- A screen along the front of a linear stage; keeps fingers and dropped screws from getting under the moving coil unit.
- Datum: x from the stage's middle, z from the host's bed.
- Fixes to the front face of the base, 9 mm high, with M2.5 threads at x ±133.5, z 6.
- End plates stand at x ±147 and reach 4 mm in front of that face; wall and screw heads should stay behind their edge.
- The coil unit runs 15 mm behind the face, its underside at z 17. The table's underside passes at z 64.
- It must not touch the host's bed.
- The stage has no guard of its own; guard and stop button belong to the host.
- Hands brush it; otherwise no load. 300 needed each year.

This is a flat strip with two holes, so I laser cut it from 5052-H32 sheet, break the outer edges by 0.3 mm on the mill and anodise it black. No tool is needed.

The sheet is 2 mm, a size in which 5052 is usually stocked; 1.9 mm is not, and would gain only 0.1 mm of room. The 2 mm sheet and a 1.4 mm button head add up to 3.4 mm, inside the 4 mm that the end plates offer. At 292 mm long it leaves 1 mm to each of them.

It starts at z 0.5, clear of the bed, and ends at z 31.5. That overlaps the coil unit's underside by about 14 mm and stays far below the table. The corners have a 3 mm radius.

Only the lowest 8.5 mm is backed by the base, so the upper part stands free and will give if someone leans on it. With 15 mm of air behind it, I accept that.

The wall closes the front only, and so meets the first need only in part. The space behind it is open from above, and even under the table 32.5 mm stays free over its top edge, so a finger or a dropped screw can still get into the coil unit's path. A higher wall would not cure that, nor would a fixed lid: the coil unit hangs from the table and needs the opening along its whole travel. The host's guard must keep hands and loose parts out from above as well, and must be in place before the drive is powered. I put the choice to the lead engineer: agree this with the host's designer, or give the stage a cover that moves with the table.

The model, in CadQuery:

```python
"""Front wall, lying flat: x as on the stage, y up from the lower edge (0.5 above the host's bed), z outward from the base's front face."""

import cadquery as cq

CLEAR = {2: 2.4, 2.5: 2.9, 3: 3.4, 4: 4.5}
BREAK = 0.3  # chamfer on the outer edges


def row(count, pitch, middle=0):
    return [middle + (k - (count - 1) / 2) * pitch for k in range(count)]


WALL_L, WALL_H, WALL_T, WALL_R, WALL_Z = 292, 31, 2, 3, 0.5
WALL_SCREW_X, WALL_SCREW_Z = row(2, 267), 6

wall = (
    cq.Workplane("XY")
    .box(WALL_L, WALL_H, WALL_T, centered=(True, False, False))
    .edges("|Z")
    .fillet(WALL_R)
    .faces("|Z")
    .edges()
    .chamfer(BREAK)
    .faces(">Z")
    .workplane(origin=(0, 0, WALL_T))
    .pushPoints([(x, WALL_SCREW_Z - WALL_Z) for x in WALL_SCREW_X])
    .hole(CLEAR[2.5])
)

result = wall
```
